A spraying drone carries its electronics between two flat plates 40 mm apart. At the front and rear, the gap must be closed against spray drift. Take the deck's centre as datum, with x pointing out through the opening.

- The plates' edge is straight at x = 146 for y = ±104, then flares outward.
- At each end stands an arm clamp on the 45° diagonal. It fills radii 184 to 196 and 22 mm to either side of the diagonal.
- Two hexagon spacers, 5.5 mm across flats, stand at (138, ±24).
- Clinch nuts, 7.9 mm across and 2 mm high, stand on the lower plate at (139, ±89), and at the front a third at (138, 0).
- The panel goes on from above before the upper plate, and needs no screws of its own.
- Water that gets in must be able to run out.
- It carries no load.
- 120 a year.

The panel only keeps spray out, so it can be a thin wall. At 120 a year I print it in PA12, which needs no tool and forms the locating eyes with the wall.

The wall is 1.5 mm thick and stands on the line x = 144, inside the plates' edge. At both ends it turns outward and stops about 0.2 mm from the clamp. It is 39.8 mm high, so the upper plate closes onto the clamps and not onto the panel.

Two eyes with a 6.8 mm bore slip over the spacers, which measure 6.35 mm across their corners. They hold the panel without screws. Short webs, 3 mm wide, join them to the wall.

Two notches in the foot, 6 mm wide and 1.5 mm high, sit near the ends and let water out. Sealant can close the remaining gaps.

The part in FreeCAD (millimetres):

```python
"""End panel. x and y start at the deck's centre, and z = 0 is the upper face of the lower plate."""

import math

import FreeCAD as App
import Part
from FreeCAD import Vector

SIDES = (-1, 1)
DECK_GAP = 40
DECK_END = 146
DECK_R = 8
DECK_END_HALF = 104
RIM_SPACERS = ((110, 32), (24, 138))  # they keep the deck from twisting between the arms
PANEL_T, PANEL_INSET, PANEL_PLAY, PANEL_EYE, WEEP = 1.5, 2, 0.2, 6.8, (6, 1.5)  # four panels shut the gap between the plates against spray
CLAMP_R = (134, 190)
CLAMP_SPAN = 44


def spun(point, angle):
    return App.Rotation(Vector(0, 0, 1), angle).multVec(Vector(*point, 0))


edge = DECK_END
half = DECK_END_HALF
spacer = RIM_SPACERS[1][::-1]

x, tip = edge - PANEL_INSET, spun((CLAMP_R[1], -(CLAMP_SPAN + PANEL_T) / 2 - PANEL_PLAY), 45)
eyes = [(spacer[0], s * spacer[1]) for s in SIDES]
height = DECK_GAP - PANEL_PLAY

# the bend at each end of the straight middle
turn = math.atan2(tip.x - x, tip.y - half)
bend = Vector(x + DECK_R, half - DECK_R * math.tan(turn / 2), 0)


def flipped(point):
    return Vector(point.x, -point.y, point.z)


def panel_side(offset):
    """One long side of the panel's outline: its edges and its upper end."""
    r = DECK_R + offset
    start, middle, end = [
        bend + Vector(-r * math.cos(a), r * math.sin(a), 0) for a in (0, turn / 2, turn)
    ]
    last = tip + Vector(-offset * math.cos(turn), offset * math.sin(turn), 0)
    edges = [
        Part.LineSegment(flipped(last), flipped(end)).toShape(),
        Part.Arc(flipped(end), flipped(middle), flipped(start)).toShape(),
        Part.LineSegment(flipped(start), start).toShape(),
        Part.Arc(start, middle, end).toShape(),
        Part.LineSegment(end, last).toShape(),
    ]
    return edges, last


inner, inner_end = panel_side(PANEL_T / 2)
outer, outer_end = panel_side(-PANEL_T / 2)
upper = Part.LineSegment(inner_end, outer_end).toShape()
lower = Part.LineSegment(flipped(outer_end), flipped(inner_end)).toShape()
outline = Part.Wire(inner + [upper] + outer[::-1] + [lower])
part = Part.Face(outline).extrude(Vector(0, 0, height))

added, removed = [], []
for ex, ey in eyes:
    added.append(Part.makeCylinder(PANEL_EYE / 2 + PANEL_T, height, Vector(ex, ey, 0)))
    added.append(Part.makeBox(x - ex, 2 * PANEL_T, height, Vector(ex, ey - PANEL_T, 0)))
    removed.append(Part.makeCylinder(PANEL_EYE / 2, height, Vector(ex, ey, 0)))
for s in SIDES:
    corner = Vector(x - PANEL_T, s * (half - 2 * WEEP[0]) - WEEP[0] / 2, 0)
    removed.append(Part.makeBox(2 * PANEL_T, *WEEP, corner))

result = part.multiFuse(added).cut(removed).removeSplitter()
Part.show(result)
```
